- A long enclosure is needed under the floor of a 620 kg (laden) unmanned vehicle. It houses four motor controllers, takes their heat, and holds the hinges of both axles' swing arms.
- Datum: vehicle's middle, at the floor's underside.
- Floor opening above: 170 wide, 370 long.
- Hinge lugs: two plates, inner faces 226 apart, joined to the part's flanks from 100 to 140 below, over 240 of length. Their hinge axes lie 226 below, 45 ahead and behind.
- Controllers: 170 long, 90 high, 45 deep, two on each flank, centred 95 ahead and behind, 57.5 below. Each has two M5 screws 140 apart and a 56 mm motor socket that passes outward, 70 ahead or behind. An O-ring in its base, 67 mm across, lies round the socket, and bonded seals go under the screws' heads.
- Plugs need 24 mm behind each controller, and a hand must reach them from above.
- Swing arms rise to about 163 below: stay above 155.
- Load: up to 17 kN fore and aft on one lug, when a wheel hits an obstacle.
- Stones and water from below. The ends are closed separately.
- 200 a year.

The lugs fix the outside width at 226 mm, and the load runs along the flanks. A U folded from one sheet puts metal exactly there, with no weld along its lower edges, where stones strike.

I choose 3 mm S235, laser cut and bent twice. In the flank 17 kN over 240 mm of lug gives 17,000 / (3 x 240) = 24 MPa of mean shear. The load acts at the hinge, 126 mm below the lug's top edge, and so bends the flank in its own plane too: 17,000 x 126 / (3 x 240² / 6) = 74 MPa. S235 yields at 235 MPa, so mild steel is enough. Thinner sheet would carry this too, but the base must also take stones.

Inside, 220 mm leaves 130 mm between facing controllers, and 82 mm between their plugs for a hand. The base lies 143.5 mm below the floor, clear of the arms. The trough is 410 mm long, 20 mm past the opening at each end.

Each flank has four 5.5 mm screw holes and two 57 mm holes for the sockets. The controllers bear flat on the steel, which carries their heat to the outside air and seats the O-rings that keep water out of the 57 mm holes.

The model, in build123d:

```python
"""Keel. z is the height above the ground: the brief's datum, the floor's underside, lies at z = 543.5. The vehicle's nose points to -y."""

import math
from build123d import *

SKIN = 1.5
THICK = 3
FLOOR_Z = 545
KEEL_X, KEEL_Y, KEEL_Z = 110, 205, 403
CONTROLLER_Y = 95
CONTROLLER_Z = 486
CONTROLLER_SCREWS = 140
MOTOR_SOCKET_X = 25
MOTOR_SOCKET = (56, 28)


def both(half):
    """A symmetric outline from its right half."""
    return [*half, *[(-p[0], *p[1:]) for p in reversed(half)]]


def normal_of(points):
    return sum((a.cross(b) for a, b in zip(points, points[1:] + points[:1])), Vector()).normalized()


def folded(facets, t, side, r=0):
    """Sheet of thickness t on flat facets, bent at an inside radius r (else t) along each edge that two of them share. side: the way the metal lies from the first facet."""
    facets = [[Vector(p) for p in f] for f in facets]
    if normal_of(facets[0]).dot(Vector(side)) < 0:
        facets[0].reverse()
    index = lambda f, p: next((k for k, q in enumerate(f) if (p - q).length < 1e-6), None)
    back, bends = [[0] * len(f) for f in facets], []
    for j, child in enumerate(facets[1:], 1):
        i, a = next((i, a) for i, f in enumerate(facets[:j]) for a in range(len(f)) if None not in (index(child, f[a - 1]), index(child, f[a])))
        p, q = facets[i][a - 1], facets[i][a]
        if (child[index(child, p) - 1] - q).length > 1e-6:
            child.reverse()
        n, m = normal_of(facets[i]), normal_of(child)
        convex = n.cross(m).dot(q - p) > 0
        angle, radius = n.get_angle(m), (r or t) + (0 if convex else t)
        back[i][a] = back[j][index(child, p)] = radius * math.tan(math.radians(angle / 2))
        bends.append((i, a, j, index(child, p), (q - p).normalized(), angle, radius if convex else -radius))
    flats = []
    for f, cut in zip(facets, back):
        n, flat = normal_of(f), []
        for k, p in enumerate(f):
            u, v = (p - f[k - 1]).normalized(), (f[(k + 1) % len(f)] - p).normalized()
            flat.append(p + (v * cut[k] - u * cut[(k + 1) % len(f)]) / u.cross(v).dot(n))
        flats.append(flat)
    with BuildPart() as sheet:
        for flat in flats:
            plane = Plane(origin=flat[0], z_dir=normal_of(flat))
            with BuildSketch(plane):
                Polygon(*[tuple(plane.to_local_coords(p))[:2] for p in flat], align=None)
            extrude(amount=t)
        for i, a, j, b, way, angle, radius in bends:
            start, n = flats[i][a - 1], normal_of(flats[i])
            low = max(0, (flats[j][b] - start).dot(way))
            high = min((flats[i][a] - start).dot(way), (flats[j][b - 1] - start).dot(way))
            with BuildSketch(Plane(origin=start + way * low, x_dir=way, z_dir=way.cross(n))):
                Rectangle(high - low, t, align=Align.MIN)
            revolve(axis=Axis(start - n * radius, way if radius > 0 else -way), revolution_arc=angle)
    return sheet.part


wall = lambda x: [(x, -KEEL_Y, KEEL_Z), (x, KEEL_Y, KEEL_Z), (x, KEEL_Y, FLOOR_Z - SKIN), (x, -KEEL_Y, FLOOR_Z - SKIN)]
with BuildPart() as keel:
    add(folded([both(wall(KEEL_X)[:2]), wall(KEEL_X), wall(-KEEL_X)], THICK, (0, 0, -1)))
    with BuildSketch(Plane.YZ):
        with Locations((-CONTROLLER_Y, CONTROLLER_Z), (CONTROLLER_Y, CONTROLLER_Z)):
            with GridLocations(CONTROLLER_SCREWS, 0, 2, 1):
                Circle(5.5 / 2)
        with Locations(*both([(CONTROLLER_Y - MOTOR_SOCKET_X, CONTROLLER_Z)])):
            Circle(MOTOR_SOCKET[0] / 2 + 0.5)
    extrude(amount=2 * KEEL_X, both=True, mode=Mode.SUBTRACT)

result = keel.part
```
